Datum: the hinge axis of a drone's folding arm; x outward, y along the axis, z up.
- Job: carry the arm between two hub plates, whose inner faces lie at z −8.5 and z 31.5.
- Arm root: 16 mm wide, on a 4 mm pin with 30 mm grip. It folds down 88°. Raised, its stop face stands at x −2, from z 24 to 30. A 7 mm tail inboard sweeps a 24 mm radius, rising as the arm drops.
- Plate holes for M3: x 7, y ±12 in both plates; x −26, y ±12 in the lower one.
- Latch: 4 mm pin at x −14, z 40, through an 11.8 mm wide slot. Its 5 mm tongue reaches down to x −19.5, z 7, onto the head of an M3 screw in the arm's tail. A 5.5 mm spanner sets that screw through the bracket's side. Its 4 mm spring pushes down at x −6.
- Arm leads pass through lengthwise.
- Loads: 25 N of thrust upward at 380 mm; 3.5 N·m downward in a landing.
- Outdoors, dry; 80 a year.

Thrust turns the arm up with 25 N × 380 mm = 9.5 N·m, so the bracket needs a stop high above the pin. A bridge between the cheeks meets the root from z 25 to 30: 9.5 N·m / 27.5 mm = 345 N, on 16 × 5 mm, or 4.3 MPa. PA12 bears that.

Powder printing makes cheeks, bridge and latch lugs in one piece, and 80 a year don't pay for a mould. Both pin bores are reamed in line afterwards.

- The cheeks are 6.8 mm thick and 16.4 mm apart, which leaves the root 0.2 mm a side.
- The bridge's underside at z 25 clears the sweeping tail by 1 mm.
- Two 2.6 mm lugs rise through the plate's slot, with 5.6 mm between them for the tongue. A shallow seat centres the spring.
- The upper screws, which come out for service, get holes for brass inserts. The four lower ones form threads in 2.3 mm pilots.
- Windows lighten the cheeks, and let the spanner reach the tail's screw.

The part in FreeCAD (millimetres):

```python
"""Hinge bracket."""

import FreeCAD as App
import Part
from FreeCAD import Vector


def pair(x, y):
    return [(x, -y), (x, y)]


UP = Vector(0, 0, 1)
TO_Y = Vector(0, 1, 0)
FROM_Y = Vector(0, -1, 0)
LEAD_IN = 0.3


def lead_ins(d, *mouths, size=LEAD_IN):
    """Cutters that chamfer the mouths of a bore; each mouth's direction points into it."""
    return [Part.makeCone(d / 2 + size, d / 2, size, point, into) for point, into in mouths]


def both_ends(length, x=0, z=0):
    """The mouths of a bore along y, centred on y = 0."""
    return (Vector(x, -length / 2, z), TO_Y), (Vector(x, length / 2, z), FROM_Y)


def prism(points, half):
    """Extrudes an outline of (x, z) points by half to each side of the XZ plane."""
    outline = [Vector(x, -half, z) for x, z in points]
    return Part.Face(Part.makePolygon(outline + outline[:1])).extrude(Vector(0, 2 * half, 0))


INSERT_D = 4
INSERT_HOLE_L = 7
PILOT_29 = 2.3
PIN_D = 4
PIN_GRIP = 30
HUB_Z = 391  # clearance under the frame
PLATE_T = 1.5
PLATE_GAP = 40
DECK_Z = HUB_Z + PLATE_T
ROOF_Z = DECK_Z + PLATE_GAP
TOP_Z = ROOF_Z + PLATE_T
HINGE_Z = 401
CHEEK_GAP, CHEEK_IN, CHEEK_OUT = 16.4, -31, 10
BOLT_X, BOLT_Y, POST_R = 7, 12, 4.2
FOOT_X, FOOT_SCREW_L = -26, 9.5
BRACKET_FEET = pair(BOLT_X, BOLT_Y) + pair(FOOT_X, BOLT_Y)
BRIDGE_IN, STOP_X, BRIDGE_Z = -18.5, -2, 25
LATCH_X = -14
LATCH_RISE = 7
LATCH_Z = TOP_Z + LATCH_RISE - HINGE_Z
TONGUE_W = 5
LUG_W, LUG_R, LUG_PLAY = 2.6, 4.5, 0.3  # one each side of the tongue
LUG_Y = TONGUE_W / 2 + LUG_PLAY + LUG_W / 2
SPRING_X = 8
SPRING_D = 4
SPRING_SEAT = 1.5

low, high = DECK_Z - HINGE_Z, ROOF_Z - HINGE_Z

block = Part.makeBox(CHEEK_OUT - CHEEK_IN, PIN_GRIP, PLATE_GAP, Vector(CHEEK_IN, -PIN_GRIP / 2, low))
block = block.makeFillet(2, [e for e in block.Edges if e.BoundBox.ZLength > PLATE_GAP / 2])
posts = [Part.makeCylinder(POST_R, PLATE_GAP, Vector(x, y, low)) for x, y in pair(BOLT_X, BOLT_Y)]
bracket = block.multiFuse(posts).removeSplitter()

# between the cheeks, leaving the bridge and a tie at the inner foot
bracket = bracket.cut(prism([
    (FOOT_X, low), (CHEEK_OUT + 2, low), (CHEEK_OUT + 2, high), (STOP_X, high), (STOP_X, BRIDGE_Z), (BRIDGE_IN, BRIDGE_Z),
    (BRIDGE_IN, high), (CHEEK_IN, high), (CHEEK_IN, low + 3), (FOOT_X, low + 3)], CHEEK_GAP / 2))

lightening = prism([
    (FOOT_X + 5, low + 5), (-7, low + 5), (-7, 6), (0, 11), (0, BRIDGE_Z - 4), (FOOT_X, BRIDGE_Z - 4),
    (FOOT_X, 7), (FOOT_X + 5, 4)], PIN_GRIP)
lightening = lightening.makeFillet(2, [e for e in lightening.Edges if e.BoundBox.YLength > PIN_GRIP])
bracket = bracket.cut(lightening)

# lugs for the latch
lugs = []
for y in (-LUG_Y - LUG_W / 2, LUG_Y - LUG_W / 2):
    foot_in = Vector(LATCH_X - LUG_R, y, high)
    side_in = Vector(LATCH_X - LUG_R, y, LATCH_Z)
    crown = Vector(LATCH_X, y, LATCH_Z + LUG_R)
    side_out = Vector(LATCH_X + LUG_R, y, LATCH_Z)
    foot_out = Vector(LATCH_X + LUG_R, y, high)
    outline = Part.Wire([
        Part.LineSegment(foot_in, side_in).toShape(),
        Part.Arc(side_in, crown, side_out).toShape(),
        Part.LineSegment(side_out, foot_out).toShape(),
        Part.LineSegment(foot_out, foot_in).toShape(),
    ])
    lugs.append(Part.Face(outline).extrude(Vector(0, LUG_W, 0)))
bracket = bracket.multiFuse(lugs).removeSplitter()

# the tongue passes between them, and through the bridge
tongue_gap = 2 * LUG_Y - LUG_W
bracket = bracket.cut(Part.makeBox(LATCH_X + 2.5 - BRIDGE_IN, tongue_gap, high - BRIDGE_Z,
                                   Vector(BRIDGE_IN, -tongue_gap / 2, BRIDGE_Z)))

holes = [Part.makeCylinder(SPRING_D / 2 + 0.2, SPRING_SEAT, Vector(LATCH_X + SPRING_X, 0, high - SPRING_SEAT), UP)]
for x, z in ((0, 0), (LATCH_X, LATCH_Z)):
    holes.append(Part.makeCylinder(PIN_D / 2, 2 * PIN_GRIP, Vector(x, -PIN_GRIP, z), TO_Y))
for x, y in pair(BOLT_X, BOLT_Y):
    depth = INSERT_HOLE_L + 0.5
    holes.append(Part.makeCylinder(INSERT_D / 2, depth, Vector(x, y, high - depth), UP))
for x, y in BRACKET_FEET:
    holes.append(Part.makeCylinder(PILOT_29 / 2, FOOT_SCREW_L, Vector(x, y, low), UP))
for hole in holes:
    bracket = bracket.cut(hole)
for cone in lead_ins(PIN_D, *both_ends(PIN_GRIP), *both_ends(2 * LUG_Y + LUG_W, LATCH_X, LATCH_Z)):
    bracket = bracket.cut(cone)

result = bracket.removeSplitter()
Part.show(result)
```
